Static from a tray's metal door runs through a 0.8 mm wire spring, whose fixed leg needs a hard, conducting seat. The seat is clamped between a plastic block and a galvanised steel flange that reaches up to 17.7 mm above the tray's underside. From the tray's centreline and underside, the leg bears at x −33 to −30, z 17.2, with up to 8 N, and shifts a little as the door moves; a 2 mm screw passes at x −35, z 12.3, and two pegs on the flange, 1.6 across and 0.4 high, stand at x −29.8, z 5.2 and 15.6. Yearly need: 200,000.

The wire's upper edge would lie at 17.6, only 0.1 below the flange's top, so it could slip over. A separate plate that reaches up to z 23 gives it a safe seat.

Stainless 304 conducts without a coating that the wire could scrape through. At 0.4 thick the plate is as thick as the pegs are high, so they locate it without standing through. It measures 15.3 × 20 and is pierced and blanked in one stroke of a compound die, then tumbled to take off the burrs.

The peg holes are 1.9, which leaves 0.15 a side, and the upper one ends 0.25 below the wire. The screw's hole is 2.8, so the screw clamps the plate but does not have to place it.

The model, in CadQuery:

```python
"""Earth plate, drawn flat: x from the tray's centreline, y up from its underside, z from the flange toward the door."""

import cadquery as cq

CORNER_R = 0.5
LEFT_FLANGE_X = -27.7
PEG_HOLE = 1.9
SHEARS = [(39.2, 5.7), (39.2, 18.2), (-29.8, 5.2), (-29.8, 15.6)]
FLANGE_SCREWS = [(42.2, 12.3), (-35, 12.3)]
FLANGE_SINK = (3.9, 2.8, 90)
EARTH_T = 0.4
EARTH_X = (-43, LEFT_FLANGE_X)
EARTH_Z = (3, 23)


def span(u, v):
    """A rectangle between two pairs of limits."""
    return (
        cq.Workplane("XY")
        .moveTo(sum(u) / 2, sum(v) / 2)
        .rect(abs(u[1] - u[0]), abs(v[1] - v[0]))
    )


plate = span(EARTH_X, EARTH_Z).extrude(EARTH_T).edges("|Z").fillet(CORNER_R)

holes = (
    cq.Workplane("XY")
    .pushPoints(FLANGE_SCREWS[1:])
    .circle(FLANGE_SINK[1] / 2)
    .pushPoints(SHEARS[2:])
    .circle(PEG_HOLE / 2)
    .extrude(EARTH_T)
)

result = plate.cut(holes)
```
